Design the cover that closes a small outdoor gearbox and bolts it to a 3 mm plate. The datum is the output axis at the plate's near face. The plate has a 13.4 mm centre hole and M3 screws at x = -9 and 24, y = ±9. The housing, 46 x 32 mm from x = -14.5, has its rim 4.5 mm below the datum and M2 threads at (-11.5, ±14), (29.3, -13.8) and (21.5, 13.8). Its end at x = -14.5 is open: a rebate 1.7 mm deep and 25.6 mm wide at the rim, narrowing 3 degrees a side and 1 degree at its back over 18 mm, with a 0.4 mm chamfer at the top of the back. The cover holds a 6 x 10 x 6 mm shaft bush and three 2.5 mm gear pins at (11.94, ±5.63) and (23.19, -5.62). The gears at the first and last of these end 11.2 and 14.3 mm down and must not climb. The bush sees about 500 N in a jam. Rain falls on the shaft; 6,000 a year.

So many features on one plate point to die-cast zinc, with only the bush seat, pin holes and threads cut afterwards.

The plate is 2.5 mm thick. Four standoffs, 2 mm high, carry the M3 threads and leave room for the M2 screw heads under the mounting plate. One is stretched to take a gear pin as well. The M3 threads run right through into the gearbox, so that the screws grip the full 4.5 mm. Rain would creep down bare threads, so the screws go in with thread sealant, put on afresh whenever they have been out.

A 13 mm boss rises 2.8 mm into the plate's hole and gives the bush its full 6 mm of seat. Above the bush, a 1.1 mm lip with a 6.5 mm bore roofs it against rain, and the gap is packed with grease.

Pin holes are 2.48 mm, so the pins press in and lift off with the lid. Two posts reach down to 0.2 mm above the gears and hold them in place. A wall 1.6 mm thick and 25.4 mm wide closes the housing's open end, with 0.1 mm round it for sealant.

The model, in FreeCAD:

```python
"""Gearbox lid."""

import FreeCAD as App
import Part
from FreeCAD import Vector
from math import asin, cos, degrees, radians, sqrt, tan

M2_CLEAR = 2.2
LEAD_IN = 0.3  # chamfer on turned ends and bores
BOX_L = 46
BOX_W = 32
BOX_H = 24
BOX_BACK = -14.5
BOX_FRONT = BOX_BACK + BOX_L
BOX_CORNER = 2.2
BOX_FLOOR = 1.5
CORE_DRAFT = 1
CAST_R = 0.4  # inside corners
STANDOFF_H = 2
STANDOFF_D = 6
LID_T = 2.5
RIM_Z = -STANDOFF_H - LID_T
FLOOR_Z = BOX_FLOOR - BOX_H
LID_BOSS = 13  # pilot in the bracket
LID_BOSS_H = 2.8
MOUNT_HOLES = [(x, y) for x in (-9, 24) for y in (-9, 9)]  # M3 on 33 x 18
SCREW_Y = BOX_W / 2 - BOX_CORNER
SCREW_BOSS_R = 2
JAMB_SCREWS = [(BOX_BACK + 3, side * (BOX_W / 2 - SCREW_BOSS_R)) for side in (1, -1)]
LID_SCREWS = JAMB_SCREWS + [(BOX_FRONT - BOX_CORNER, -SCREW_Y), (21.5, SCREW_Y)]
END_WALL = 1.6  # carried by the lid
END_W = 25.4  # it laps the jambs of the housing's open end
END_DRAFT = 3  # of its sides
END_GAP = 0.1  # round it, filled with sealant
POST_D = 4.2  # round the gear pins
PIN_D = 2.5
PIN_SEAT = PIN_D - 0.02
PIN_L = 24  # pressed into the lid, and lifted off with it to reach the motor's screws
PIN_Z = -BOX_H - 0.2
LID_SEAT = 10  # H7, for a sintered bush to ISO 2795
BUSH_PRESS = 0.02  # the bushes come r7 outside
LID_BUSH = (6, LID_SEAT + BUSH_PRESS, 6)
LID_CORE = 9.6  # cast hole; its far end is the shoulder that the bush stops on
LIP_T = 1.1  # roofs the lid's bush against rain
LIP_BORE = 6.5  # packed with grease
END_PLAY = 0.1
WORM_MODULE = 0.4
WORM_PITCH_D = 5.2
LEAD_ANGLE = degrees(asin(WORM_MODULE / WORM_PITCH_D))  # 4.4 degrees: it locks itself
WHEEL_TEETH = 30
WHEEL_PITCH_D = WORM_MODULE * WHEEL_TEETH / cos(radians(LEAD_ANGLE))
MODULE = 0.5
PINION_TEETH = 11
GEAR_TEETH = 34
FINAL_MODULE = 0.6
FINAL_TEETH = 10
OUTPUT_TEETH = 34
GEAR_W = 2.8
PINION_W = 4.9
THRUST_BOSS = 0.3  # under the final gear, where it rests on the first pinion
CENTRES = MODULE * (PINION_TEETH + GEAR_TEETH) / 2
FINAL_CENTRES = FINAL_MODULE * (FINAL_TEETH + OUTPUT_TEETH) / 2
PIN_X = sqrt(FINAL_CENTRES**2 - (CENTRES / 2) ** 2)
PIN_A = (PIN_X, CENTRES / 2)  # second gear
PIN_B = (PIN_X, -CENTRES / 2)  # first and final gear, one over the other
MOTOR_Y = 3
WHEEL_Y = MOTOR_Y - (WORM_PITCH_D + WHEEL_PITCH_D) / 2
PIN_W = (PIN_X + sqrt(CENTRES**2 - (WHEEL_Y - PIN_B[1]) ** 2), WHEEL_Y)  # worm wheel
PINS = [PIN_A, PIN_B, PIN_W]
FIRST_Z = FLOOR_Z + 0.5
FINAL_Z = FIRST_Z + GEAR_W + PINION_W + THRUST_BOSS
SECOND_Z = FINAL_Z - PINION_W
WHEEL_Z = FIRST_Z + PINION_W
UP = Vector(0, 0, 1)


def rounded_outline(centres, r, z):
    """The outline round arcs of that radius, their centres given counterclockwise."""
    points = [Vector(x, y, z) for x, y in centres]
    edges = []
    for i, point in enumerate(points):
        following = points[(i + 1) % len(points)]
        before = (point - points[i - 1]).normalize()
        after = (following - point).normalize()
        start = point + before.cross(UP) * r
        middle = point + (before - after).normalize() * r
        end = point + after.cross(UP) * r
        edges.append(Part.Arc(start, middle, end).toShape())
        edges.append(Part.LineSegment(end, following + after.cross(UP) * r).toShape())
    return Part.Wire(edges)


def drafted_plate(centres, r, low, high, taper):
    inset = (high - low) * tan(radians(taper))
    return Part.makeLoft([rounded_outline(centres, r, low), rounded_outline(centres, r - inset, high)], True, True)


def drafted_disc(at, d, low, high, taper):
    height = high - low
    return Part.makeCone(d / 2, d / 2 - height * tan(radians(taper)), height, Vector(at[0], at[1], low))


def through_hole(at, d):
    return Part.makeCylinder(d / 2, BOX_H + LID_BOSS_H, Vector(at[0], at[1], FLOOR_Z))


def end_wall(outer, gap=0):
    """The wall that hangs from the lid, from that x inward; with a gap, the rebate that takes it."""
    depth, thickness = RIM_Z - FLOOR_Z - END_GAP + gap, BOX_BACK + END_WALL + gap - outer
    sections = []
    for drop in (0, depth):
        x = outer + thickness / 2
        dx = thickness / 2 - drop * tan(radians(CORE_DRAFT))
        dy = END_W / 2 + gap - drop * tan(radians(END_DRAFT))
        z = RIM_Z - drop
        corners = [Vector(x - dx, -dy, z), Vector(x + dx, -dy, z), Vector(x + dx, dy, z), Vector(x - dx, dy, z)]
        sections.append(Part.makePolygon(corners + corners[:1]))
    return Part.makeLoft(sections, True, True)


def lid_core():
    """The bush's hole, and the shaft's way through the lip."""
    hole = drafted_disc((0, 0), LID_CORE, RIM_Z, LID_BOSS_H - LIP_T, 2 * CORE_DRAFT)
    lip = drafted_disc((0, 0), LIP_BORE, LID_BOSS_H - LIP_T, LID_BOSS_H, 2 * CORE_DRAFT)
    return hole.fuse(lip)


def lid_casting():
    left, right = BOX_BACK + BOX_CORNER, BOX_FRONT - BOX_CORNER
    side = BOX_W / 2 - BOX_CORNER
    corners = [(left, -side), (right, -side), (right, side), (left, side)]
    plate = drafted_plate(corners, BOX_CORNER, RIM_Z, -STANDOFF_H, 2 * CORE_DRAFT)
    parts = [
        drafted_disc(at, STANDOFF_D, -STANDOFF_H, 0, 2 * CORE_DRAFT)
        for at in MOUNT_HOLES
        if at != MOUNT_HOLES[2]
    ]
    parts.append(drafted_plate([MOUNT_HOLES[2], PIN_W], (STANDOFF_D + 0.2) / 2, -STANDOFF_H, 0, 2 * CORE_DRAFT))  # one standoff also takes a gear pin
    parts.append(drafted_disc((0, 0), LID_BOSS, -STANDOFF_H, LID_BOSS_H, 2 * CORE_DRAFT))
    parts.append(end_wall(BOX_BACK))
    for at in (PIN_A, PIN_B):
        parts.append(drafted_disc(at, POST_D, -STANDOFF_H, PIN_Z + PIN_L, 2 * CORE_DRAFT))  # flush with the pins
    for at, gear_top in ((PIN_A, SECOND_Z + GEAR_W + PINION_W), (PIN_W, WHEEL_Z + GEAR_W)):  # posts that hold the gears down
        parts.append(drafted_disc(at, POST_D, gear_top + 2 * END_PLAY, RIM_Z, -CORE_DRAFT))
    lid = plate.multiFuse(parts).removeSplitter()

    sides = sorted(lid.Faces, key=lambda f: f.Area)[-2:]
    root_middle = Vector(BOX_BACK + END_WALL, 0, RIM_Z)
    roots = [e for e in lid.Edges if e.CenterOfMass.distanceToPoint(root_middle) < 0.01]
    for face in sides:
        outer = face.OuterWire
        for wire in face.Wires:
            if not wire.isSame(outer):
                roots.extend(wire.Edges)
    lid = lid.makeFillet(CAST_R, roots)

    for at in LID_SCREWS:
        lid = lid.cut(through_hole(at, M2_CLEAR))
    return lid.cut(lid_core())


lid = lid_casting()
lid = lid.cut(Part.makeCylinder(LID_SEAT / 2, LID_BUSH[2], Vector(0, 0, RIM_Z)))
lid = lid.cut(Part.makeCone(LID_SEAT / 2 + LEAD_IN, LID_SEAT / 2, LEAD_IN, Vector(0, 0, RIM_Z)))
for pin in PINS:
    lid = lid.cut(through_hole(pin, PIN_SEAT))
for x, y in MOUNT_HOLES:
    depth = STANDOFF_H + LID_T + 1
    lid = lid.cut(Part.makeCylinder(3 / 2, depth, Vector(x, y, -depth)))  # M3, right through: thread sealant on the screws keeps rain out

result = lid
Part.show(result)
```
